Hot R-404A gas, at no more than 28 bar, has to pass from a freezer's first compressor to its finned condenser through a line that lets the compressor rock on its rubber mounts; 3,000 lines are needed a year. In mm as x/y/z from the centreline, the cabinet's front and the ground, the compressor's 8 mm socket faces left with its mouth at 150/310/200, and the condenser's tube, of 8.1 mm bore, opens to the left at 70/41/395; each takes 10 mm of the line. The condenser's return bends reach left to x 38, a lagged vessel 126 mm across stands at -30/370 up to z 290, and the deck's ceiling is at z 435.

The compressor moves and the condenser does not, so the line must bend easily and load its two brazed ends little. I run it left 145 mm, up 195 mm, forward 269 mm and right 65 mm. With legs in three directions, rocking any way bends a length of tube instead of pulling straight on a joint.

The upright leg and the forward run share x 15. There the tube passes 19 mm from the condenser's return bends and about 8 mm from the lagged vessel. The forward run is already at the condenser inlet's height, z 395, so the last bend leads straight into it.

The line is 8 × 0.7 mm copper tube, bent to an 18 mm radius, about 650 mm long. It fits the compressor's socket and slides into the condenser tube's 8.1 mm bore without a coupling. At 28 bar the wall sees 2.8 × 6.6 / 1.4 = 13 MPa.

The model, in CadQuery:

```python
"""First discharge."""

from math import cos, radians
import cadquery as cq

CLEARANCE = 75
DECK_FRONT = -55
FLOOR_T = 3
FLOOR = CLEARANCE + FLOOR_T
COIL_X, COIL_Z, PLENUM = 275, 260, 130
PASSES = 8
PASS_PITCH = 36
COIL_Y = DECK_FRONT + PLENUM / 2
TUBE_END = COIL_X - 205
COLLARS = [PASS_PITCH * (PASSES / 2 - 0.25 - k) for k in range(PASSES)]
ROWS = [(COIL_Y + row * PASS_PITCH * cos(radians(30)), up) for row, up in ((1, 1), (0, -1), (-1, 1))]  # the middle row is turned over, which staggers it
PASS_AT = [(y, COIL_Z + up * z) for y, up in ROWS for z in COLLARS]  # the gas runs against the air
MEDIUM = (8, 0.7, 18)  # d, wall, bend
SOCKET = 10
COMPRESSORS = ((300, 310), (300, 640))
DISCHARGE = (-150, 0, 122)
LEFT = (-1, 0, 0)


def port(vessel, mouth, way):
    """Where a tube ends in a vessel's socket."""
    return (cq.Vector(0, 0, FLOOR) + cq.Vector(vessel) + cq.Vector(mouth) - cq.Vector(way) * SOCKET).toTuple()


def bent_tube(size, points):
    """A tube from its first point at the origin, with square bends."""
    d, wall, radius = size
    corners = [cq.Vector(p) - cq.Vector(points[0]) for p in points]
    edges, start = [], corners[0]
    for before, corner, after in zip(corners, corners[1:], corners[2:]):
        way_in, way_out = (corner - before).normalized(), (after - corner).normalized()
        bend_start, bend_end = corner - way_in * radius, corner + way_out * radius
        edges.append(cq.Edge.makeLine(start, bend_start))
        edges.append(cq.Edge.makeTangentArc(bend_start, way_in, bend_end))
        start = bend_end
    edges.append(cq.Edge.makeLine(start, corners[-1]))
    path = cq.Wire.assembleEdges(edges)
    section = cq.Plane(origin=(0, 0, 0), normal=(corners[1] - corners[0]).toTuple())
    return cq.Workplane(section).circle(d / 2).circle(d / 2 - wall).sweep(path)


result = bent_tube(MEDIUM, [
    port(COMPRESSORS[0], DISCHARGE, LEFT),
    (15, COMPRESSORS[0][1], FLOOR + DISCHARGE[2]),
    (15, COMPRESSORS[0][1], PASS_AT[0][1]),
    (15, *PASS_AT[0]),
    (TUBE_END + SOCKET, *PASS_AT[0]),
])
```
